This is the fixed base of a floor-mounted SCARA robot; it carries both arms. Datum: the turning axis at floor level, x to the rear.

- Floor: four M16 at x ±94, y ±108 mm, and two 8 mm dowels at x ±132 mm, y 0, on a plinth 300 mm wide.
- Top face at 347 mm. The top plate has a Ø208 recess, 4 mm deep, eight M10 screws on Ø228, the first on the x axis, and at 202.5° a 6 mm dowel.
- A motor 130 mm square hangs from that plate on the axis, down to 176 mm. With its shaft it is 230 mm long, and it must come out to the rear with the arms in place.
- A sheet cable box, 176 mm wide inside, hangs at the rear; cables pass in from it.
- A fitter also needs to reach in from the front, through an opening with a flush cover 2 mm thick.
- The robot's main earth lead comes from the cabinet to an M6 screw outside, in the foot's rear edge.

The arms bring 1950 N m of tilt and 1000 N m of twist, and for a moment 4600 N m of twist if the inner arm runs into its end stop on the top plate. Dry hall. We need 300 a year.

A tube with a foot, two windows and a thick top ring is a natural casting, and 300 a year pays for a pattern. I choose cast iron for stiffness, with a core and the parting through the axis.

The barrel is Ø250 with a 9 mm wall. Between the windows only two side arcs remain, with about 18 × 10⁶ mm⁴, so 1950 N m × 109 mm gives 12 MPa. The arcs' centres stand 200 mm apart, so the end stop's 4600 N m pushes each arc sideways with 23 kN. Over half the rear window's height, 125 mm, that bends an arc with 2900 N m, and its 9 × 10⁶ mm⁴ gives 35 MPa. Both together make 47 MPa, about a quarter of the strength of a 200 MPa grey iron. Under the top face the bore narrows to Ø194, which leaves 28 mm of metal for the M10 threads.

The rear window is about 137 × 249 mm at the outside, so the motor passes. The front one lies in a recess 2 mm deep for its cover. Two ribs, 176 mm across their faces, take the box's screws.

Two ears inside the neck hold the casting while foot and top are machined. The foot is 26 mm thick at the middle and falls by 1° to both sides as draft, so each floor bolt gets a flat seat at 22.5 mm.

The part in build123d (millimetres):

```python
"""Column."""

import math
from dataclasses import dataclass
from build123d import *

COLUMN_H = 347
LEAD_IN = 0.5
WIDE_FIT = 0.2  # play of the top spigot in the top plate's recess
DOWEL = (6, 16)
FINE_BREAK = 0.3
DRAFT = 1
PITCH = {3: 0.5, 4: 0.7, 5: 0.8, 6: 1, 8: 1.25, 10: 1.5, 12: 1.75}
SHEET = 2
UP = [0, 0, 1]
REAR = [1, 0, 0]
FOOT_T, FOOT_X, FOOT_Y, FOOT_NOSE, FOOT_SEAT = 26, 106, 131, 146, 22.5
FLOOR_BOLT, FLOOR_SPOT_D = (94, 108), 33  # four M16 on ISO 7089 washers, in seats to DIN 974-1
MAIN_EARTH = (12, 13)  # the outside earth screw in the foot's rear edge: degrees round its arc, height
COLUMN_D, COLUMN_WALL, COLUMN_NECK_D, COLUMN_FLANGE = 250, 9, 194, 30
COLUMN_SPIGOT_D, COLUMN_SPIGOT_H, COLUMN_PCD = 208, 3.5, 228
EAR_R, EAR_ANGLE, EAR_Z, EAR_PCD = 73, 44, (324, 338), 166  # two ears in the neck, by which the casting is clamped for machining
HATCH_ANGLE, HATCH_Z, HATCH_H, HATCH_EDGE = 37, 55, 268, 6
HATCH_WINDOW, CABLE_WINDOW, CABLE_WINDOW_Z = (120, 224), (142, 254), 170  # the shoulder motor comes out through the rear window
RIB_X, RIB_T, RIB_Z = 114, 20, (40, 340)  # the rear box is screwed to two ribs
BOX_W = 180
BOX_FRONT = 98
BOX_SCREW_X = 105
BOX_INSIDE = BOX_W / 2 - SHEET


def ring(d, count, start=0, at=(0, 0)):
    return [(at[0] + d / 2 * math.cos(a), at[1] + d / 2 * math.sin(a)) for a in (math.radians(start + 360 * k / count) for k in range(count))]


def corners(x, y, at=(0, 0)):
    return [(at[0] + i * x, at[1] + j * y) for i in (-1, 1) for j in (-1, 1)]


def facing(point, way):
    """A place on a face, its z pointing out of the metal."""
    return Plane(origin=point, z_dir=way).location


def above(z, points=((0, 0),)):
    return [facing((x, y, z), (0, 0, 1)) for x, y in points]


def below(z, points=((0, 0),)):
    return [facing((x, y, z), (0, 0, -1)) for x, y in points]


def flanks(y, points):
    return [facing((x, side * y, z), (0, side, 0)) for side in (-1, 1) for x, z in points]


@dataclass(frozen=True)
class Holes:
    """Like holes. kind: drill, tap, ream, spot (a flat floor), recess (milled) or seat (H7, with a lead-in).
    head: a counterbore's diameter and depth, or a countersink's diameter alone."""
    kind: str
    d: float
    depth: float
    places: list
    through: bool = False
    head: tuple = ()
    fine: float = 0

    @property
    def pitch(self):
        return self.fine or PITCH[self.d]

    @property
    def drilled(self):
        """Diameter and depth of the drill that goes ahead."""
        if self.kind == "tap":
            return round(self.d - self.pitch + 0.01, 1), self.depth + 3 * self.pitch
        return (self.d - 0.15, self.depth + 1.5) if self.kind == "ream" else (self.d, self.depth)

    def seats(self, lift=0):
        """Where the heads of the screws bear."""
        return [place * Pos(0, 0, lift - (self.head[1] if len(self.head) == 2 else 0)) for place in self.places]

    def profile(self):
        r, end = self.d / 2, -self.depth - (1 if self.through else 0)
        if len(self.head) == 2:
            mouth = [(self.head[0] / 2, 2), (self.head[0] / 2, -self.head[1]), (r, -self.head[1])]
        elif self.head or self.kind == "seat":
            wide = self.head[0] / 2 if self.head else r + LEAD_IN
            mouth = [(wide, 0), (r, r - wide)]
        else:
            mouth = [(r, 2)]
        floor = [(r, end), (0, end)]
        if self.kind in ("drill", "tap", "ream") and not self.through:
            core, deep = self.drilled[0] / 2, -self.drilled[1]
            floor = [(r, end)] + ([(core, end), (core, deep)] if core < r else []) + [(0, deep - core * math.tan(math.radians(20)))]
        return [(0, mouth[0][1])] + mouth + floor


def dowel_seat(places):
    return Holes("ream", DOWEL[0], DOWEL[1] / 2, places)


def outline(points, plane=Plane.XZ):
    """A closed half section or profile, to revolve or extrude."""
    return Face(Wire.make_polygon([plane.from_local_coords(point) for point in points]))


def cut_holes(*groups):
    for holes in groups:
        cutter = Solid.revolve(outline(holes.profile()), 360, Axis.Z)
        add([cutter.moved(place) for place in holes.places], mode=Mode.SUBTRACT)


def barrel(d, z0, z1, mode=Mode.ADD, at=(0, 0)):
    add(Solid.make_cylinder(d / 2, z1 - z0, Plane((*at, z0))), mode=mode)


def lean(height):
    return height * math.tan(math.radians(DRAFT))


def level(z, sketch):
    return sketch.moved(Location((0, 0, z)))


HATCH_SCREW_ANGLE = HATCH_ANGLE - math.degrees(HATCH_EDGE / (COLUMN_D / 2))
HATCH_SCREW_Z = (HATCH_Z + HATCH_EDGE, HATCH_Z + HATCH_H / 2, HATCH_Z + HATCH_H - HATCH_EDGE)
HATCH_WAYS = [Vector(-math.cos(math.radians(HATCH_SCREW_ANGLE)), side * math.sin(math.radians(HATCH_SCREW_ANGLE)), 0) for side in (-1, 1)]
BOX_SCREWS = [(BOX_SCREW_X, z) for z in (60, 190, 320)]
COLUMN_BOLTS = ring(COLUMN_PCD, 8)
FLOOR_HOLES = Holes("drill", 18, FOOT_T, below(0, corners(*FLOOR_BOLT)), True)
FLOOR_SPOTS = Holes("spot", FLOOR_SPOT_D, FOOT_T + 3 - FOOT_SEAT, above(FOOT_T + 3, corners(*FLOOR_BOLT)))  # seats of the floor bolts
FLOOR_DOWELS = Holes("ream", 8, 12, below(0, [(-FOOT_NOSE + 14, 0), (FOOT_NOSE - 14, 0)]))
COLUMN_TAPS = Holes("tap", 10, 21, above(COLUMN_H, COLUMN_BOLTS))
COLUMN_DOWEL_AT = ring(COLUMN_PCD, 1, 202.5)
COLUMN_DOWEL = dowel_seat(above(COLUMN_H, COLUMN_DOWEL_AT))
FOOT_R = (FOOT_Y ** 2 + (FOOT_NOSE - FOOT_X) ** 2) / (2 * (FOOT_NOSE - FOOT_X))
MAIN_EARTH_TAP = Holes("tap", 6, 12, [Pos(FOOT_NOSE - FOOT_R, 0) * Rot(0, 0, -MAIN_EARTH[0]) * facing((FOOT_R, 0, MAIN_EARTH[1]), REAR)])
EAR_HOLES = Holes("drill", 8.5, EAR_Z[1] - EAR_Z[0], above(EAR_Z[1], [at for k in (-3, -1, 1, 3) for at in ring(EAR_PCD, 2, 90 + k * EAR_ANGLE / 8)]), True)
HATCH_TAPS = Holes("tap", 4, COLUMN_WALL - SHEET, [facing(way * (COLUMN_D / 2 - SHEET) + Vector(0, 0, z), way) for way in HATCH_WAYS for z in HATCH_SCREW_Z[:2]], True)
HATCH_TOP_TAPS = Holes("tap", 4, 10, [facing(way * (COLUMN_D / 2 - SHEET) + Vector(0, 0, HATCH_SCREW_Z[2]), way) for way in HATCH_WAYS])
RIB_TAPS = Holes("tap", 4, 8, flanks(BOX_INSIDE, BOX_SCREWS))


def foot_outline(grow=0):
    with BuildSketch() as foot:
        with BuildLine():
            x, y, nose = FOOT_X, FOOT_Y, FOOT_NOSE
            Line((-x, -y), (x, -y))
            ThreePointArc((x, -y), (nose, 0), (x, y))
            Line((x, y), (-x, y))
            ThreePointArc((-x, y), (-nose, 0), (-x, -y))
        make_face()
        fillet(foot.vertices(), 4)
        if grow:
            offset(amount=grow)
    return foot.sketch


def column_window(size, z, way, reach):
    """A cored window in the column's wall, narrowing outward."""
    with BuildPart() as window:
        with BuildSketch(Plane(origin=(way * 60, 0, z), x_dir=(0, 1, 0), z_dir=(way, 0, 0))):
            RectangleRounded(*size, 14)
        extrude(amount=reach - 60, taper=2)
    return window.part


def column_room(past):
    """The column's core, which runs past each opening."""
    bore, neck, step = COLUMN_D / 2 - COLUMN_WALL, COLUMN_NECK_D / 2, COLUMN_H - COLUMN_FLANGE - 10
    with BuildPart() as room:
        revolve(outline([(0, -past), (bore, -past), (bore, step - 16), (neck, step), (neck, COLUMN_H + past), (0, COLUMN_H + past)]), Axis.Z)
        low, high = EAR_Z
        ear = outline([(EAR_R, low), (neck - 4, low), (neck + 1, low - 5), (neck + 1, high + 5), (neck - 4, high), (EAR_R, high)])
        add([Solid.revolve(ear, EAR_ANGLE, Axis.Z).rotate(Axis.Z, way - EAR_ANGLE / 2) for way in (90, 270)], mode=Mode.SUBTRACT)
        add(column_window(HATCH_WINDOW, HATCH_Z + HATCH_H / 2 - 6, -1, COLUMN_D / 2 + past))
        add(column_window(CABLE_WINDOW, CABLE_WINDOW_Z, 1, COLUMN_D / 2 + past))
    return room.part


def foot_height(x):
    """The foot's top falls to both sides of the parting."""
    return FOOT_T - lean(abs(x))


def column_outside(foot):
    """The column's cast skin on the given foot outline. It is drawn along x."""
    r = COLUMN_D / 2
    with BuildPart() as column:
        extrude(foot, amount=FOOT_T)
        extrude(outline([(-200, 0), (200, 0), *((x, foot_height(x)) for x in (200, 0, -200))]), amount=200, both=True, mode=Mode.INTERSECT)  # draft
        with BuildSketch(Plane.XZ) as wall:
            Polygon((0, 10), (r + 5, 10), (r + 5, FOOT_T - 4), (r + 4, FOOT_T), (r, FOOT_T + 4), (r, COLUMN_H), (0, COLUMN_H), align=None)
            fillet([v for v in wall.vertices() if abs(v.Y - FOOT_T - 4) < 0.01], 6)
        revolve(axis=Axis.Z)
        for side in (-1, 1):  # ribs for the rear box
            with BuildSketch(Plane(origin=(60, side * (BOX_INSIDE - RIB_T), sum(RIB_Z) / 2), x_dir=(0, 1, 0), z_dir=(1, 0, 0))):
                RectangleRounded(2 * RIB_T + 2 * lean(BOX_FRONT - 60), RIB_Z[1] - RIB_Z[0], 4)
            extrude(amount=RIB_X - 60, taper=DRAFT)
        with BuildSketch(Plane.XY.offset(HATCH_Z - 1)):  # the hatch lies flush
            Circle(r + 3)
            Circle(r - SHEET, mode=Mode.SUBTRACT)
            with Locations((-r, 0)):
                Rectangle(r, 2 * r * math.sin(math.radians(HATCH_ANGLE)) + 2, mode=Mode.INTERSECT)
        extrude(amount=HATCH_H + 2, mode=Mode.SUBTRACT)
    return column.part


def foot_edge_break():
    """What breaking the foot's upper edge takes off, before it is tilted to either slope."""
    low, high = FOOT_T - 1, FOOT_T + FINE_BREAK
    with BuildPart() as edge:
        extrude(level(low, foot_outline(1)), amount=high - low, dir=UP)
        add(drafted(foot_outline(1 - FINE_BREAK), low, high, 45), mode=Mode.SUBTRACT)
    return edge.part


def seat_edge_breaks():
    """What breaking the edges of the floor bolts' seats takes off: each rim in the sloping foot, up to the column's bead, and each hole's mouth."""
    rim, mouth = FLOOR_SPOT_D / 2 + FINE_BREAK, FLOOR_HOLES.d / 2 + FINE_BREAK
    with BuildPart() as rims:
        for x, y in corners(*FLOOR_BOLT):
            with Locations(Pos(x, y, foot_height(x)) * Rot(0, math.copysign(DRAFT, x), 0)):
                Cone(rim - 1, rim + 1, 2)
        barrel(COLUMN_D + 10, 0, COLUMN_H, Mode.SUBTRACT)
        with Locations(above(FOOT_SEAT, corners(*FLOOR_BOLT))):
            Cone(mouth - 1, mouth + 1, 2)
    return rims.part


def drafted(sketch, z0, z1, angle=DRAFT):
    """The outline at z0, narrowing toward z1."""
    with BuildPart() as body:
        extrude(level(z0, sketch), amount=abs(z1 - z0), dir=(0, 0, z1 - z0))
        draft(body.faces().filter_by(Plane.XY, reverse=True), Plane.XY.offset(z0), math.copysign(angle, z1 - z0))
    return body.part


with BuildPart() as column:
    add(column_outside(foot_outline()))
    for side in (-1, 1):
        add(foot_edge_break().rotate(Axis((0, 0, FOOT_T), (0, side, 0)), DRAFT), mode=Mode.SUBTRACT)
    top, r = COLUMN_H + COLUMN_SPIGOT_H, (COLUMN_SPIGOT_D - WIDE_FIT) / 2
    revolve(outline([(0, COLUMN_H), (r, COLUMN_H), (r, top - LEAD_IN), (r - LEAD_IN, top), (0, top)]), Axis.Z)
    add(column_room(10), mode=Mode.SUBTRACT)
    cut_holes(FLOOR_HOLES, FLOOR_SPOTS, FLOOR_DOWELS, COLUMN_TAPS, COLUMN_DOWEL, MAIN_EARTH_TAP, EAR_HOLES, HATCH_TAPS, HATCH_TOP_TAPS, RIB_TAPS)
    add(seat_edge_breaks(), mode=Mode.SUBTRACT)

result = column.part
```
